Under the moving plate carrier of a dispenser lies a flat floor that users see, wipe and lean on. Datum: the floor's top, the machine's centre line and the front face of the wall behind.

- A rim strip of 1.21 mm steel surrounds the front and sides, level with the floor's top. Its inside is 176.3 mm from the centre line and 138.8 mm in front of the wall, with 23.8 mm corners.
- The wall, of the same sheet, stands on the floor's rear edge.
- Support flanges of the base lie 1.5 mm below the datum along both sides. At the same height a flange of the housing, 270 mm long, runs along the front and reaches 12 mm in from the rim.
- A hand may press anywhere with 50 N.
- Spilt reagent must not get through. Floor, rim and wall are joined first and painted together.
- 200 a year.

Liquid must not get through, so the deck is one closed sheet without holes, welded to the rim and the wall and coated with them. Steel of the same 1.21 mm as its neighbours welds evenly and leaves 0.3 mm over the base's flanges, so the deck does not ride on them before it is loaded.

The laser cuts it 0.1 mm smaller than the rim all round, which lets it drop in for welding. The front corners get a 23.7 mm radius. The rear edge runs 1 mm under the wall, so the wall has a seat.

For a hand in the middle, I take a strip 100 mm wide across the 140 mm from front to back: 50 x 140 / 4 = 1750 N mm over 24.4 mm³, or 72 MPa. The strip would sag 0.9 mm, so no ribs are needed.

The part in CadQuery (millimetres):

```python
"""Deck. z = 0 is its underside, so the brief's datum, the floor's top, is at z = 1.21; y = 0 is the wall's front face."""

import cadquery as cq

WIDTH = 355
DEPTH = 280
HALF = WIDTH / 2
FRONT = -DEPTH / 2
SKIN = 1.21
SEAM, ROOT = 0.2, 0.1  # how far the rear edge stops short of the wall's back face, and the gap at a weld
INNER = HALF - SKIN
CORNER = 25

x, r = INNER - ROOT, CORNER - SKIN - ROOT
deck = (
    cq.Workplane("XY")
    .polyline([(-x, FRONT + SKIN + ROOT), (x, FRONT + SKIN + ROOT), (x, SKIN - SEAM), (-x, SKIN - SEAM)])
    .close()
    .extrude(SKIN)
    .edges("|Z")
    .edges("<Y")
    .fillet(r)
)

result = deck
```
